A toy quadcopter's propeller is driven from a gear below it, and this shaft links the two. It turns at up to 5,700 rpm outdoors, carries 11 mN m at peak and 0.7 N of lift, and has no oil but what its bearings hold.

From the underside of the gear's hub, going up:
- 0 to 3.2 mm: plastic gear hub with a plain 1.9 mm bore. The gear must not slip or pull off.
- 3.4 to 6.4 mm and 36 to 39 mm: two bronze bushes of 2 mm bore.
- 39.2 to 58.4 mm: plastic propeller hub with a blind bore, which narrows from 2.4 mm near its mouth to 1.98 mm at its roof. Three ribs along it each press 0.05 mm into the shaft's place and grip it. From about 52 mm up the bore is D-shaped, its flat 0.72 mm from the axis.
- 56.5 mm: a 1.2 mm screw crosses the hub, square to that flat, and holds the propeller down.

The shaft goes in from below, through both bushes, with the gear already on it. 400,000 a year.

Hardened 420 stainless steel resists both wear in the bronze and wet grass. The shaft has no head to upset, so it is turned from bar on a sliding-head lathe, which also rolls the knurl, mills the flat and drills the cross hole. It is then hardened and ground from end to end. This levels the knurl's crests at 1.97 mm, which still leaves them 0.035 mm a side to bite into the gear.

Its 1.97 mm diameter leaves 0.03 mm in the bushes. No shoulder or groove interrupts it, so it slides up through both. It is 58.4 mm long and ends against the roof of the propeller's bore, which sets the propeller's height. Both ends have a 0.3 mm chamfer to lead them in.

The lowest 3 mm are knurled and bite into the gear's 1.9 mm bore. At the top a flat, 0.7 mm from the axis and 6.5 mm long, turns the propeller and lines up the cross hole. That hole is 1.25 mm, so the screw passes freely and cuts its thread only in the plastic. Peak torque gives only 16 × 11 / (π × 1.97³) = 7 MPa in the full round. The section at the cross hole is much weaker and is to be tested.

The model, in FreeCAD:

```python
"""Rotor shaft, gear end down. The brief's zero, the shaft's lower end, lies at z = -14.9. The knurl on the lowest 3 mm is not drawn."""

import FreeCAD as App
import Part
from FreeCAD import Vector

SHAFT_D = 1.97
SHAFT_BOTTOM = -14.9
SHAFT_TOP = 43.5
SHAFT_CHAMFER = 0.3
FLAT_Y, FLAT_Z = 0.7, 37  # the flat that drives the propeller and lines up the cross holes
CROSS_Z = 41.6
CROSS_HOLE = 1.25


shaft = Part.makeCylinder(SHAFT_D / 2, SHAFT_TOP - SHAFT_BOTTOM, Vector(0, 0, SHAFT_BOTTOM))
shaft = shaft.makeChamfer(SHAFT_CHAMFER, [e for e in shaft.Edges if isinstance(e.Curve, Part.Circle)])

flat = Part.makeBox(2 * SHAFT_D, SHAFT_D, SHAFT_TOP - FLAT_Z, Vector(-SHAFT_D, FLAT_Y, FLAT_Z))
shaft = shaft.cut(flat)

cross_hole = Part.makeCylinder(CROSS_HOLE / 2, 2 * SHAFT_D, Vector(0, -SHAFT_D, CROSS_Z), Vector(0, 1, 0))
shaft = shaft.cut(cross_hole)

result = shaft.removeSplitter()
Part.show(result)
```
